A gas-loaded cylinder takes weight off a robot's shoulder, and this part is its pressure tube, 307 mm long between the shoulder of a pivot eye at the rear and the floor of a 76.2 mm socket, 10 mm deep, in a steel oil head at the front. From the rear face, the eye enters with an M60 × 2 thread that ends at 20 mm, and a 55.6 mm piston, sealed for a 56 mm bore, sweeps with its rings from 32 to 267 mm; the 32 mm rod leaves at the front. Oil at up to 330 bar fills the rod's side and pulls with 55 kN, the rear side must breathe through an M5 filter, the eye must not unscrew, and 400 cylinders are made a year.

I start from drawn S355 tube, 76 mm outside to suit the socket, because it welds straight into the steel head. With a 56 mm bore the wall is 10 mm. At 330 bar the hoop stress at the bore is 33 × (38² + 28²) / (38² − 28²) = 111 MPa, under a third of the yield.

At the rear the bore opens for the M60 × 2 thread, 22 mm deep. The 55 kN pass there through 1,709 mm², or 32 MPa. Behind the thread a relief of 57.84 mm runs to 28 mm and tapers down to the bore at 31 mm. The piston's seal slides in over that taper without being cut, and the first ring stops just short of it.

The breather's M5 hole opens into the relief at 25 mm, where the bore is too wide for a seal to touch. A second M5 hole at 11 mm takes a set screw that locks the eye's thread.

The ends are turned, and the bore is honed for the seal.

The model, in build123d:

```python
"""Barrel, along z from the rear pivot's axis: its rear face lies at z = 78, and the front is up."""

import math
from functools import cache
from typing import NamedTuple
from build123d import *

ADD = Mode.ADD
CUT = Mode.SUBTRACT
PITCH = {3: 0.5, 4: 0.7, 5: 0.8, 6: 1, 8: 1.25, 10: 1.5, 12: 1.75, 16: 2, 20: 2.5, 24: 3}  # ISO 261


def fore(x, y=0, z=0):
    return Plane((x, y, z), (0, 1, 0), (1, 0, 0))


MIDDLE = [(0, 0)]


class Holes(NamedTuple):
    """Drilled into a face, to the drill's shoulder. With thread: tapped so deep, and d is the thread's size."""
    face: Plane
    spots: list
    d: float
    depth: float
    thread: float = 0
    fine: float = 0
    reamed: bool = False

    @property
    def pitch(self):
        return self.fine or PITCH[self.d]

    @property
    def drill(self):
        return round(self.d - self.pitch, 1) if self.thread else self.d - 0.3 * self.reamed


cylinder_bore = 56
cylinder_outside = 76
barrel_from, barrel_to, barrel_thread, barrel_minor = 78, 385, 60, 57.84  # M60 x 2
rod_eye_shank = 66


def outline(corners):
    """A sketch from corners (x, y) or (x, y, radius)."""
    turning = sum(a[0] * b[1] - a[1] * b[0] for a, b in zip(corners, [*corners[1:], corners[0]]))
    with BuildSketch() as sketch:
        Polygon(*[c[:2] for c in (corners if turning > 0 else corners[::-1])], align=None)
        for radius in sorted({c[2] for c in corners if len(c) > 2 and c[2]}):
            wanted = [c[:2] for c in corners if c[2:] == (radius,)]
            fillet([v for v in sketch.vertices() if any(math.dist((v.X, v.Y), c) < 1e-4 for c in wanted)], radius)
    return sketch.sketch


def turned(profile, plane=Plane.XY, mode=ADD, spots=MIDDLE):
    """Revolves corners (radius, height) about the plane's normal, at each spot."""
    with BuildPart() as one:
        revolve(Plane.XZ * outline(profile), Axis.Z)
    add([plane.location * Pos(*spot) * one.part.solid() for spot in spots], mode=mode)


def drill(*patterns):
    for h in patterns:
        r, full = h.drill / 2, h.thread or (h.depth - 0.5) * h.reamed
        mouth = [(h.d / 2, 0.2), (h.d / 2, -full), (r, -full)] if full else [(r, 0.2)]
        turned([(0, 0.2), *mouth, (r, -h.depth), (0, -h.depth - r / math.tan(math.radians(59)))], h.face, CUT, h.spots)


barrel_profile = [(cylinder_outside / 2 - 1, barrel_from), (cylinder_outside / 2, barrel_from + 1), (cylinder_outside / 2, barrel_to - 1), (cylinder_outside / 2 - 1, barrel_to),
                  (cylinder_bore / 2, barrel_to), (cylinder_bore / 2, barrel_from + 31), (barrel_minor / 2, barrel_from + 28), (barrel_minor / 2, barrel_from + 22),
                  (barrel_thread / 2, barrel_from + 22), (barrel_thread / 2, barrel_from)]
rod_eye_tail = [(20, rod_eye_shank)]
barrel_vent = Holes(fore(cylinder_outside / 2, 0, barrel_from + 25), MIDDLE, 5, 13, 11)  # it opens behind the lead-in, where the seal does not touch
barrel_lock, rod_lock = (Holes(fore(r, 0, z), MIDDLE, 5, 12, 10) for r, z in ((cylinder_outside / 2, barrel_from + 11), (rod_eye_tail[0][0], rod_eye_shank - 14)))


def turned_part(profile, *holes):
    with BuildPart() as part:
        turned(profile)
        drill(*holes)
    return part.part


@cache
def make_barrel():
    return turned_part(barrel_profile, barrel_vent, barrel_lock)


result = make_barrel()
```
